Design the tray that holds 96 upside-down copper ice cups over a spray chamber. x runs from the chamber's middle, y back from the cabinet front, z up.

- Cups: mouth 36 mm, 16 by 6 at 46 by 45 mm about y 312. They sit on eight rubber pads, 90 by 271 mm, 92 apart, undersides at z 443. Cups, coil and ice weigh 6.5 kg. Ice drops through.
- Tub rim below: z 474, outline x ±397, back to y 588, to be roofed behind the cups; fixings x ±388, y 240 and 385.
- Coil tails, 12 mm, leave left at y 199.5 and 424.5, z 486.6.
- Fill pipe, 12 mm, along x 138 at z 498.6; clips on z 477 at y 163 and 479.
- Front plate: x ±270, y 163, z 505.
- Loose cover: underside z 507.

At harvest 2.5 l/min of drinking water floods the cups, then must drain into the tub within 90 seconds. 3,000 a year.

Tray, roof, bosses and drains in one watertight piece call for injection moulding, in food-grade ABS. Floor and flange are 3 mm thick.

The floor is at z 443 inside a tray 34 mm deep. Its 96 holes are 39 mm wide, 1.5 mm more all round than the cup mouths, so cubes fall free even when copper and plastic shift. Seven ribs, 18 mm high, stiffen the floor between the pads. They stop short of the back wall, which leaves a gutter where water from all the bays meets.

Four 6 mm holes in the gutter empty the tray. Full to the standpipes, it holds about 3.1 l round the cups, which at a discharge coefficient of 0.6 would take some 120 seconds to run out through 5 mm holes, 30 too many. Through 6 mm holes, with 1.44 times the area, it takes about 85. At 2.5 l/min the water stands only about 16 mm deep and drains in about a minute. The emptying time must still be tested. If the holes choke, four standpipes 27 mm high spill into the tub, 7 mm below the tray's edge.

The flange reaches y 588 and roofs the back of the tub. A fence rises to z 507 for the cover, with two pegs to locate it and notches for the coil tails and fill pipe. Bosses take the screws of the clips and front plate.

CAD program (CadQuery, mm):

```python
"""Platen. The tray that holds the cups and, at harvest, the warming water round them; its flange roofs the back of the tub"""

from math import radians, tan
import cadquery as cq

SKIN = 1
CLEAR = 4.5
BOSS_PILOT = 3.3
TUB_DRAFT = 0.6
RIM = 474
FLANGE = 397
TUB_BACK = 568
FOAM_BACK = TUB_BACK + 19
ARM_Y = 312
ARM_D = 12
CUP_PITCH = 46
ROW_PITCH = 45
CUP_GRID = (16, 6)
CUP_MOUTH = 36
CUP_DEEP = 35
CUP_T = 0.6
PLATEN_Z, PLATEN_T, PLATEN_HALF, PLATEN_Y, GUTTER_Y = 440, 3, 377, (172, 470), 456
DRIP_HOLE = 6  # these empty the platen within 90 seconds; at 5 they would take some 120
GASKET_T = 2
FENCE_HALF, FENCE_TOP = 382, 507  # the platen's wall that carries its cover
GASKET_Z = PLATEN_Z + PLATEN_T
CUP_Z = GASKET_Z + GASKET_T
COIL_D = 12
COIL_Z = CUP_Z + CUP_DEEP + CUP_T + COIL_D / 2
FILL_X = 3 * CUP_PITCH
FILL_Z = COIL_Z + (COIL_D + ARM_D) / 2
FILL_Y = (153, 512)
FILL_CLIP_Y = (163, 479)
HEADER_Y = 148
HEADER_TOP = 506
HEADER_HALF = 346


def row(xs, ys, zs):
    return [(x, y, z) for x in xs for y in ys for z in zs]


ROWS_Y = [ARM_Y + (k - (CUP_GRID[1] - 1) / 2) * ROW_PITCH for k in range(CUP_GRID[1])]
CUPS = row([(k - (CUP_GRID[0] - 1) / 2) * CUP_PITCH for k in range(CUP_GRID[0])], ROWS_Y, [CUP_Z])
COVER_PEGS = row((1.5 - FENCE_HALF, FENCE_HALF - 1.5), [ARM_Y], [FENCE_TOP])
WEIRS = row((-225, -45, 45, 225), [GUTTER_Y], [GASKET_Z])  # the platen spills through these into the sump
PLATEN_SCREWS = row((-388, 388), (240, 385), [RIM + PLATEN_T])
HEADER_SCREWS = row((-270, 270), FILL_CLIP_Y[:1], [HEADER_TOP])
FILL_CLIPS = row([FILL_X], FILL_CLIP_Y, [RIM + PLATEN_T])


def rod(places, d, start, end):
    """A round boss or hole along the axis of each place."""
    piece = cq.Solid.makeCylinder(d / 2, end - start, cq.Vector(0, 0, start))
    return cq.Workplane("XY").pushPoints(places).eachpoint(lambda loc: piece.moved(loc))


def boss(places, d, start, end):
    """A moulded boss that narrows by a degree from start to end."""
    height = abs(end - start)
    piece = cq.Solid.makeCone(
        d / 2, d / 2 - height * tan(radians(1)), height, cq.Vector(0, 0, start), cq.Vector(0, 0, end - start)
    )
    return cq.Workplane("XY").pushPoints(places).eachpoint(lambda loc: piece.moved(loc))


def pierce(places, d):
    return rod(places, d, -9, 1)


def drafted(xs, ys, start, end, radius, draft=1):
    """A rounded block that narrows from the height start to the height end."""
    outline = cq.Sketch().rect(xs[1] - xs[0], ys[1] - ys[0])
    if radius:
        outline = outline.vertices().fillet(radius).reset()
    plane = cq.Plane((sum(xs) / 2, sum(ys) / 2, start), (1, 0, 0), (0, 0, end - start))
    return cq.Workplane(plane).placeSketch(outline).extrude(abs(end - start), taper=draft)


def platen_room(grow):
    inset = PLATEN_T - grow
    return drafted((inset - PLATEN_HALF, PLATEN_HALF - inset), (PLATEN_Y[0] + inset, PLATEN_Y[1] - inset), RIM + PLATEN_T, PLATEN_Z + inset, 4 + grow)


top = RIM + PLATEN_T
fence = (
    drafted((-FENCE_HALF, FENCE_HALF), PLATEN_Y, top, FENCE_TOP, 7, TUB_DRAFT)
    .cut(drafted((PLATEN_T - FENCE_HALF - 0.3, FENCE_HALF - PLATEN_T + 0.3), (PLATEN_Y[0] + 2.2, PLATEN_Y[1] - 2.2), FENCE_TOP, top, 4, TUB_DRAFT))
    .cut(drafted((FILL_X - 7, FILL_X + 7), FILL_Y, FENCE_TOP, FILL_Z - ARM_D / 2 - 0.5, 0))
)
for y in (ROWS_Y[0], ROWS_Y[-1]):
    fence = fence.cut(drafted((-FLANGE, -PLATEN_HALF), (y - 8, y + 8), FENCE_TOP, COIL_Z - COIL_D / 2 - 2, 0))
fence = fence.union(boss(COVER_PEGS, 5.5, top - FENCE_TOP, 5))

# ribs, which stop short of the gutter
rib = drafted((-0.8, 0.8), (PLATEN_Y[0] + 2, GUTTER_Y - 10), GASKET_Z, GASKET_Z + 18, 0, TUB_DRAFT).val()
ribs = cq.Workplane("XY").rarray(2 * CUP_PITCH, 1, CUP_GRID[0] // 2 - 1, 1).eachpoint(lambda loc: rib.moved(loc))

platen = (
    platen_room(PLATEN_T)
    .union(drafted((1.5 - FLANGE, FLANGE - 1.5), (PLATEN_Y[0] - 2, FOAM_BACK + 1), top, RIM, 4))
    .union(drafted((10 - HEADER_HALF, HEADER_HALF - 10), (HEADER_Y + 6, PLATEN_Y[0]), top, RIM, 4))
    .union(boss(FILL_CLIPS, 9, -1, -12))
    .union(boss(HEADER_SCREWS, 10.5, top - HEADER_TOP - 1, -SKIN))
    .cut(platen_room(0))
    .union(fence)
    .union(ribs)
    .union(boss(WEIRS, 15, 0, RIM - GASKET_Z - 4))
    .cut(boss(WEIRS, 11, -PLATEN_T, RIM - GASKET_Z))
    .cut(rod(CUPS, CUP_MOUTH + 3, PLATEN_Z - CUP_Z, 0))
    .cut(rod(row((-315, -135, 135, 315), [GUTTER_Y], [PLATEN_Z]), DRIP_HOLE, 0, PLATEN_T))
    .cut(pierce(PLATEN_SCREWS, CLEAR))
    .cut(rod(HEADER_SCREWS + FILL_CLIPS, BOSS_PILOT, -16, 0))
    .cut(boss(HEADER_SCREWS, 6, RIM - HEADER_TOP, -15))
)

result = platen
```
